- The head of a small toy pilot, in grey on a white body. The factory can't paint.
- It sits on a neck peg 3 mm long, made for a 3.2 mm hole, with ribs that crush. Datum: the shoulders at the foot of the peg.
- The clear canopy passes 10.4 mm above the shoulders.
- The seat back is 9.8 mm behind the peg's axis.
- It must read as a helmet with a face side, seen through tinted plastic.
- Pressed on by a child's fingers; no glue.
- 100,000 a year.

Grey on white without paint means a piece of its own, so this is a small ABS moulding in grey.

The canopy sets the height: 9.5 mm leaves 0.9 mm above the crown. A dome 11 mm across keeps the proportions of a helmet and stays about 4 mm clear of the seat back. A visor raised 0.5 mm and 8 mm wide marks the front, because a plain dome would look the same from all sides.

The shell is 1.2 mm thick. A 5.6 mm boss hangs from the crown with a 3.2 mm hole for the neck. The peg's ribs crush in it and hold the head. The hole is parallel over the peg's 3 mm and tapers above, so its core pin draws easily. Everything opens downward, so the mould needs no slide.

The model, in build123d:

```python
"""Pilot helmet."""

import math
from build123d import *

SIDE = Plane.YZ
PLAN = Plane.XY
DRAFT = 1.0
PIN_DRAFT = 0.6  # bosses, ribs and bores
LEAD_IN = 0.3
PEG_D = 2.4
PEG_L = 3
HEAD, HELMET_D, HEAD_BASE = (-15, 27), 11, 23
PILOT_PEG_D = 3.2
PILOT_SOCKET_D = 5.6


def lean(high, angle=DRAFT):
    return high * math.tan(math.radians(angle))


def box(u0, u1, v0, v1, r=0):
    return [(u0, v0, r), (u1, v0, r), (u1, v1, r), (u0, v1, r)]


def inset(outline, by):
    """The outline moved inward, by one distance or by one for each edge. A chamfer that is used up drops out."""
    count = len(outline)
    by = by if isinstance(by, list) else [by] * count
    spots = [Vector(p[0], p[1]) for p in outline]
    way = math.copysign(1, sum(spots[k - 1].cross(spots[k]).Z for k in range(count)))
    edges = []
    for k, (spot, back) in enumerate(zip(spots, by)):
        along = (spots[(k + 1) % count] - spot).normalized()
        edges.append((spot + Vector(-along.Y, along.X) * (way * back), along, back, (*outline[k], 0)[2]))
    while True:
        moved = []
        for (p, a, before, _), (q, b, after, radius) in zip(edges[-1:] + edges, edges):
            turn = a.cross(b).Z
            spot = p + a * ((q - p).cross(b).Z / turn)
            moved.append((spot.X, spot.Y, radius and max(radius - math.copysign(1, turn * way) * (before + after) / 2, 0.2)))
        lengths = [(Vector(q[:2]) - Vector(p[:2])).dot(edge[1]) for p, q, edge in zip(moved, moved[1:] + moved, edges)]
        if min(lengths) > 0.01:
            return moved
        del edges[lengths.index(min(lengths))]


def sketch(outline, plane=SIDE):
    """A face on the plane, from straight edges and corner arcs."""
    spots, runs = [Vector(p[0], p[1]) for p in outline], []
    for k, spot in enumerate(spots):
        a, b = (spots[k - 1] - spot).normalized(), (spots[(k + 1) % len(spots)] - spot).normalized()
        radius, half = outline[k][2] if len(outline[k]) > 2 else 0, math.radians(a.get_angle(b)) / 2
        reach = radius / math.tan(half)
        runs.append([spot + a * reach, spot + (a + b).normalized() * (radius / math.sin(half) - radius), spot + b * reach] if radius else [spot])
    with BuildSketch(plane) as face:
        with BuildLine():
            arcs = [ThreePointArc(*run, mode=Mode.PRIVATE) for run in runs if len(run) > 1]
            add(arcs + [Line(run[-1], after[0], mode=Mode.PRIVATE) for run, after in zip(runs, runs[1:] + runs[:1])])
        make_face()
    return face.sketch


def pad(outline, top, edge=0.0, wall=0.0, base=0.0, plane=SIDE, draft=DRAFT, mode=Mode.ADD):
    """A drafted pad from base to top with a chamfered edge; with wall, the room inside it."""
    way, high, edge = math.copysign(1, top - base), abs(top - base) - wall, edge and max(edge - 0.6 * wall, 0)
    levels = [(0, 0), (high - edge, lean(high - edge, draft))] + [(high, lean(high, draft) + edge)] * bool(edge)
    loft([sketch(inset(inset(outline, wall), back), plane.offset(base + way * rise)) for rise, back in levels], ruled=True, mode=mode)


def turned(profile, at=(0, 0), plane=SIDE, mode=Mode.ADD):
    """A profile of (radius, height), turned about the plane's normal through at."""
    origin = plane.from_local_coords(tuple(at))
    return revolve(sketch(profile, Plane(origin, plane.x_dir, -plane.y_dir)), Axis(origin, plane.z_dir), mode=mode)


def pattern(profile, places, plane=SIDE, mode=Mode.ADD):
    """One turned feature at each of the places."""
    add([turned(profile, at, plane, Mode.PRIVATE) for at in places], mode=mode)


def drum(at, d, top, edge=0.0, wall=0.0, base=0.0, plane=SIDE, draft=DRAFT, radius=0.0, mode=Mode.ADD):
    """A round pad, d across at its base, whose edge is chamfered or has a radius."""
    way, high, edge = math.copysign(1, top - base), abs(top - base) - wall, 0 if radius else edge and max(edge - 0.6 * wall, 0)
    r, top = d / 2 - wall, base + way * high
    rim = [(r - lean(high - edge, draft), top - way * edge)] * bool(edge) + [(r - lean(high, draft) - edge, top, radius)]
    turned([(0, base), (r, base), *rim, (0, top)], at, plane, mode)


def posts(places, d, root, tip, plane=SIDE, draft=PIN_DRAFT, mode=Mode.ADD):
    """Bosses, or the holes of core pins: d across at the tip, and wider toward the root."""
    high = abs(tip - root)
    with Locations(*[plane.location * Location((*at, root), (0 if tip > root else 180, 0, 0)) for at in places]):
        Cone(d / 2 + lean(high, draft), d / 2, high, align=(Align.CENTER, Align.CENTER, Align.MIN), mode=mode)


def sockets(places, d=PEG_D, mouth=0.0, floor=PEG_L + 0.4, plane=SIDE):
    """Blind holes with a lead-in: parallel over the length of a peg, and tapered beyond it."""
    way = math.copysign(1, floor - mouth)
    deep = abs(floor - mouth)
    taper = [(d / 2, mouth + way * PEG_L)] * (deep > PEG_L + 0.5)
    end = d / 2 - lean(deep - PEG_L, PIN_DRAFT) * bool(taper)
    pattern([(0, mouth), (d / 2 + LEAD_IN / 2, mouth), (d / 2, mouth + way * LEAD_IN), *taper, (end, floor), (0, floor)], places, plane, Mode.SUBTRACT)


def helmet(wall=0.0, mode=Mode.ADD):
    r, high = HELMET_D / 2 - wall, HEAD[1] - HEAD_BASE
    turned([(0, 0), (r + 0.1, 0), (r, high + r, r - 0.4), (0, high + r)], plane=PLAN, mode=mode)


high = HEAD[1] - HEAD_BASE
with BuildPart() as head:
    helmet()
    with BuildPart():  # visor
        drum((0, 0), HELMET_D + 1.2, high + 1, 0.6, plane=PLAN)
        pad(box(-4, 4, -8, -2), high + 3, plane=PLAN, mode=Mode.INTERSECT)
    helmet(1.2, Mode.SUBTRACT)
    posts([(0, 0)], PILOT_SOCKET_D, high + HELMET_D / 2 - 1.2, 0, PLAN)
    sockets([(0, 0)], PILOT_PEG_D, 0, high + HELMET_D / 2 - 1.5, PLAN)

result = head.part
```
